The base of a white-painted dresser has a traditional plinth with a shaped lower edge. Design its left half. Our router takes 1.2 m, and the plinth is 1810 mm long.

Datum: the middle of the dresser, the front frame's face, the floor. Behind it are a rail from height 46 upwards, with 3.5 mm screws coming through at x = -700 and -120, height 62, and a foot block under the rail, with a screw at x = -35, height 25. These screws enter 13 mm.

At x = -885 it meets a side board 20 mm thick, mitred at 45°. In the middle it meets the right half, and that joint must not show. A moulding 20 mm deep stands on top at height 80.

A glide, 44 x 16 x 3 mm, goes under the outer end, centred at x = -841 and 10 mm in front of the frame, with screws 28 apart. It carries up to 70 kg. 200 a year.

Pine, 20 mm thick, matches the side board at the mitre and the moulding above. The half is about 915 mm long, so it fits the router, which cuts the scallop.

The middle joint is a 45° scarf. It gives more glue area than a butt joint, lies over the foot block, and is sanded flush before painting.

The outer 177 mm of the face stays full height as a foot, wide enough for the glide: 70 kg on 44 × 16 mm is about 1 MPa. From there the edge rises through a 34 mm radius to a height of 41 mm, which leaves 39 mm of wood. It then falls in two tangent arcs to 5 mm above the floor at the middle, so only the glides touch the ground.

The three screw pilots are 15 mm deep from behind and stop 5 mm short of the painted face.

CAD program (FreeCAD, mm):

```python
"""Plinth front left."""

import math

import FreeCAD as App
import Part
from FreeCAD import Vector

PILOT = {2.5: 1.8, 3: 2.1, 3.5: 2.5, 4: 2.8, 6: 4.2}  # drill for each wood thread
GLIDE_H = 3
GLIDE_IN = 44
GLIDE_SCREWS = 28
BASE_W = 1770
PLINTH_T, PLINTH_H, FOOT_X, FOOT_R, ARCH_TOP, WAVE_X, BELLY_Z = 20, 80, 728, 34, 41, (560, 60), 5
PLINTH_SCREW_X = (-700, -120, 120, 700)
PLINTH_SCREW_Z = 62
FOOT_SCREW_X = 35
FOOT_SCREW_Z = 25


def about(middle, size):
    return middle - size / 2, middle + size / 2


def scallop():
    """The lower edge of the plinth's left half, in x and z, from the foot to past the middle."""
    foot = Vector(-FOOT_X, 0, 0)
    foot_top = Vector(-FOOT_X, 0, ARCH_TOP - FOOT_R)
    arch_start = Vector(FOOT_R - FOOT_X, 0, ARCH_TOP)
    wave_start = Vector(-WAVE_X[0], 0, ARCH_TOP)
    wave_middle = Vector(-sum(WAVE_X) / 2, 0, (ARCH_TOP + BELLY_Z) / 2)
    wave_end = Vector(-WAVE_X[1], 0, BELLY_Z)
    end = Vector(PLINTH_T, 0, BELLY_Z)

    # Halfway points of the arcs; the wave is two equal arcs, level at both ends
    diagonal = FOOT_R * math.sqrt(0.5)
    foot_mid = Vector(FOOT_R - FOOT_X - diagonal, 0, ARCH_TOP - FOOT_R + diagonal)
    run = wave_middle.x - wave_start.x
    drop = wave_start.z - wave_middle.z
    radius = (run**2 + drop**2) / (2 * drop)
    angle = math.atan2(drop, run)
    bend = Vector(radius * math.sin(angle), 0, -radius * (1 - math.cos(angle)))

    return [
        Part.LineSegment(foot, foot_top).toShape(),
        Part.Arc(foot_top, foot_mid, arch_start).toShape(),
        Part.LineSegment(arch_start, wave_start).toShape(),
        Part.Arc(wave_start, wave_start + bend, wave_middle).toShape(),
        Part.Arc(wave_middle, wave_end - bend, wave_end).toShape(),
        Part.LineSegment(wave_end, end).toShape(),
    ]


# Longer than the router's table in one piece: two halves, whose joint is glued, backed, sanded flush and painted over
outline = Part.makePolygon([
    Vector(-BASE_W / 2, 0, GLIDE_H),
    Vector(-BASE_W / 2 - PLINTH_T, -PLINTH_T, GLIDE_H),
    Vector(-PLINTH_T / 2, -PLINTH_T, GLIDE_H),
    Vector(PLINTH_T / 2, 0, GLIDE_H),
    Vector(-BASE_W / 2, 0, GLIDE_H),
])
plinth = Part.Face(outline).extrude(Vector(0, 0, PLINTH_H - GLIDE_H))

closing = Part.makePolygon([
    Vector(PLINTH_T, 0, BELLY_Z),
    Vector(PLINTH_T, 0, 0),
    Vector(-FOOT_X, 0, 0),
])
opening = Part.Face(Part.Wire(scallop() + closing.Edges))
opening.translate(Vector(0, PLINTH_T, 0))
plinth = plinth.cut(opening.extrude(Vector(0, -3 * PLINTH_T, 0)))

glide_holes = [
    Part.makeCylinder(PILOT[3] / 2, 15, Vector(x, -PLINTH_T / 2, GLIDE_H))
    for x in about(GLIDE_IN - BASE_W / 2, GLIDE_SCREWS)
]
screw_holes = [
    Part.makeCylinder(PILOT[3.5] / 2, 15, Vector(x, 0, z), Vector(0, -1, 0))
    for x, z in [(x, PLINTH_SCREW_Z) for x in PLINTH_SCREW_X[:2]] + [(-FOOT_SCREW_X, FOOT_SCREW_Z)]
]

result = plinth.cut(glide_holes + screw_holes)
Part.show(result)
```
